The headband of a toy robot's headphones is also the handle by which a toddler carries it. It is split into a front and a rear half, and one mould should make both. Datum: the head's middle, on the split; x sideways, y up.
- The head is 142 mm wide and 121 high. Leave 20 mm for fingers above it.
- At each side, two posts of an ear cup pass through the band, along x, at y 12 and y −8. They are 11 mm high and 9 mm front to back at their tips, at x ±64.7, widen outward at 0.6° a side, and are centred on the split.
- Between head and cup there is room for 4 mm of thickness at 11.5 mm before and behind the split, and for 5 mm on the split, centred on x ±73.7.
- The band leaves the cup at y 22 through a notch for a section 9.5 mm thick and 25 mm front to back, centred on x ±75.7.
- The top is pulled upward, sideways and fore and aft with 70 N.
- No edge or seam may open.
- 200,000 halves a year.

One moulding can be both halves if it fits itself when turned round. So a peg on one side faces a socket on the other, and the ridges for ultrasonic welding run along one side only. The second half brings the rest. Welding closes the band's seam for good and leaves no screws in a child's hand.

The half is a hollow ABS channel with 2.4 mm walls and a flat parting. The band grows from 9.5 mm thick at the cups to 14 mm at the top, where it is held, and leaves 26.5 mm above the head.

Each end has a tongue 3.8 mm thick at its edge and 4.04 mm at the seam, and the pair's tongue is 23 mm wide. Two eyes in it, 0.24 mm larger than the posts' tips, take the load; the posts have grown by about 0.2 mm there and sit almost without play. A fore-and-aft pull gives 70 N × 82 mm at the upper eyes. Shared by two tongues, that is 2870 N·mm each. Ridges along the band alone miss this: they stop at about y 27, so nothing joins a tongue's two halves, and the posts push them apart. The half that bears on the lower post then takes that post's 144 N alone. At the top of its upper eye, 25.7 mm above the post's middle, this is about 3700 N·mm on the 6.9 × 3.8 mm left beside the eye (30 mm³). That is about 123 MPa, and ABS breaks at 40 or so. So a 0.5 mm ridge, in a trap 1.6 mm wide like the band's, also runs down the middle of the tongue on the ridged side, above, between and below the eyes, and ends 0.5 mm short of every edge. Welded so, a tongue has a net modulus of about 310 mm³ and sees 9 MPa, besides the bending of the strips beside the posts, which is to be tested. The weld between the eyes, about 7.7 × 1.6 mm, carries more: some 180 N along the seam, or 15 MPa, besides the posts' push apart. It is to be tested too. A sideways pull bends the tongues the thin way, between head and cup, and is to be tested.

The part in FreeCAD (millimetres):

```python
"""Arch half. Two of these are welded face to face. Each end has a tongue with two eyes."""

import math
import FreeCAD as App
import Part
from FreeCAD import Vector


def both(*places):
    """Each place, and its mirror image across the middle."""
    return [Vector(side * p[0], p[1], 0) for p in places for side in (1, -1)]


THIN = 2.4
DRAFT, RIB_DRAFT = 1, 0.6
DIRECTOR = 0.5  # the height of the ridge that melts in an ultrasonic weld
HEAD_W = 142
EAR_UP = 2
EAR_POSTS = (10, -10)
EAR_POST = (9, 11)
TONGUE, TONGUE_AT, TONGUE_ENDS = (3.8, 23), 2.7, (-19, 23)  # the arch's end inside a cup
ARCH_W = 25
ARCH_ROWS = [(75.7, 22, 9.5), (75, 34, 9.5), (71.7, 47, 9.5), (62.5, 61, 11), (49.5, 74.5, 13), (34, 85, 14), (18, 91.5, 14), (0, 94, 14)]  # x, height, thickness


def lean(height, draft=DRAFT):
    return abs(height) * math.tan(math.radians(draft))


def post(d, tip, root):
    """A round boss, d across at its tip and wider toward its root."""
    return Part.makeCone(d / 2, d / 2 + lean(root - tip, RIB_DRAFT), root - tip, Vector(0, 0, tip))


def pilot(d, floor, mouth):
    """A cored hole with a lead-in, d across at its mouth."""
    lead = 0.35
    depth = floor - mouth - lead
    hole = Part.makeCone(d / 2, d / 2 - lean(depth, RIB_DRAFT), depth, Vector(0, 0, mouth + lead))
    return hole.fuse(Part.makeCone(d / 2 + lead, d / 2, lead, Vector(0, 0, mouth)))


def block(width, length, tip, root):
    """A rib or pad, width by length at its tip and wider toward its root."""
    outlines = []
    for z, grown in ((root, lean(root - tip, RIB_DRAFT)), (tip, 0)):
        x, y = width / 2 + grown, length / 2 + grown
        outlines.append(Part.makePolygon([Vector(-x, -y, z), Vector(x, -y, z), Vector(x, y, z), Vector(-x, y, z), Vector(-x, -y, z)]))
    return Part.makeLoft(outlines, True, True)


def parameter_at(edge, share):
    """The edge's parameter at a share of its length."""
    first, last = edge.ParameterRange
    return edge.Curve.parameterAtDistance(share * edge.Curve.length(first, last), first)


def director(body, path, width):
    """For an ultrasonic weld: a ridge of 90 degrees that points down along the path, in a shallow trap that its melt fills."""
    sunk = DIRECTOR ** 2 / width
    trap = [(0.1, -width / 2), (0.1, width / 2), (-sunk, width / 2), (-sunk, -width / 2)]
    ridge = [(-sunk - 0.05, -DIRECTOR - 0.05), (DIRECTOR - sunk, 0), (-sunk - 0.05, DIRECTOR + 0.05)]
    start = path.valueAt(path.FirstParameter)
    down = Vector(0, 0, -1)
    across = path.tangentAt(path.FirstParameter).cross(down)
    swept = []
    for corners in (trap, ridge):
        points = [start + down * u + across * v for u, v in corners]
        profile = Part.makePolygon(points + points[:1])
        swept.append(Part.Wire([path]).makePipeShell([profile], True, False))
    return body.cut(swept[0]).fuse(swept[1]).removeSplitter()


def arch_body(inset=0):
    """The front half of the headband; it reaches 3 past the parting plane. A hollow stops short of the ends."""
    rows = ARCH_ROWS + [(-x, y, t) for x, y, t in ARCH_ROWS[-2::-1]]
    spine = Part.BSplineCurve()
    spine.interpolate(Points=[Vector(*row) for row in rows])
    path = spine.toShape()
    start, sections = 0.012 * bool(inset), []
    for k in range(21):
        at = parameter_at(path, start + (1 - 2 * start) * k / 20)
        middle, way = path.valueAt(at), path.tangentAt(at)
        origin = Vector(middle.x, middle.y, 0)
        across = Vector(way.y, -way.x, 0).normalize()
        half, deep = middle.z / 2 - inset, ARCH_W / 2 - inset
        side = [(half + 0.12, -3), (half, 0), (half * 0.95, deep * 0.4), (half * 0.8, deep * 0.76), (half * 0.46, deep * 0.95)]
        drafted = Vector(way.x, way.y, 0) * (lean(1) * ((k == 0) - (k == 20)))
        up = Vector(0, 0, 1) + drafted
        points = [origin + across * u + up * v for u, v in (*side, (0, deep), *((-u, v) for u, v in side[::-1]))]
        curve = Part.BSplineCurve()
        curve.interpolate(Points=points, Parameters=[0.0, 0.6, 1.6, 2.5, 3.2, 3.8, 4.4, 5.1, 6.0, 7.0, 7.6])
        sections.append(Part.Wire([curve.toShape(), Part.makeLine(points[-1], points[0])]))
    return Part.makeLoft(sections, True, False, False, 8)


def arch_eyes():
    """Each takes a post of an ear cup, which wedges in it by its draft."""
    eye = block(TONGUE[0] + 2, EAR_POST[1] + 0.24, EAR_POST[0] / 2 + 0.12, -1)
    return [eye.translated(place) for place in both(*[(HEAD_W / 2 + TONGUE_AT, EAR_UP + y) for y in EAR_POSTS])]


x, y, _ = ARCH_ROWS[5]
parting = Part.makePlane(4 * HEAD_W, 4 * HEAD_W, Vector(-2 * HEAD_W, -2 * HEAD_W, 0))
walls = sorted(arch_body(THIN / 2).common(parting).Edges, key=lambda edge: edge.Length)[-2:]

front = Part.makeBox(4 * HEAD_W, 4 * HEAD_W, HEAD_W, Vector(-2 * HEAD_W, -2 * HEAD_W, 0))
arch = arch_body().common(front).cut(arch_body(THIN))
tongue = block(TONGUE[0], TONGUE_ENDS[1] - TONGUE_ENDS[0], TONGUE[1] / 2, 0)
for place in both((HEAD_W / 2 + TONGUE_AT, EAR_UP + sum(TONGUE_ENDS) / 2)):
    arch = arch.fuse(tongue.translated(place))
arch = arch.removeSplitter()
for eye in arch_eyes():
    arch = arch.cut(eye)

# a peg and its socket
for peg in (post(3.8, 0, ARCH_W / 2 - 1.4), post(2.4, -3, 0)):
    arch = arch.fuse(peg.translated(Vector(x, y, 0))).removeSplitter()
arch = arch.fuse(post(5, 0, ARCH_W / 2 - 1.4).translated(Vector(-x, y, 0))).removeSplitter()
arch = arch.cut(pilot(2.5, ARCH_W / 2 - THIN - 0.3, 0).translated(Vector(-x, y, 0)))

for wall in walls:  # along one side; the other half has the other
    halves = [wall.Curve.toShape(parameter_at(wall, low), parameter_at(wall, high)) for low, high in ((0.01, 0.495), (0.505, 0.99))]
    arch = director(arch, max(halves, key=lambda half: half.CenterOfMass.x), THIN - 0.8)
clear = EAR_POST[1] / 2 + 0.67  # from a post's middle to 0.5 past its eye
ends = [TONGUE_ENDS[0] + 0.4, *[at + way * clear for at in EAR_POSTS[::-1] for way in (-1, 1)], TONGUE_ENDS[1] - 0.4]
for low, high in zip(ends[::2], ends[1::2]):  # and down that side's tongue: below, between and above its eyes
    line = Part.makeLine(*[Vector(HEAD_W / 2 + TONGUE_AT, EAR_UP + end, 0) for end in (low, high)])
    arch = director(arch, line, THIN - 0.8)

result = arch
Part.show(result)
```
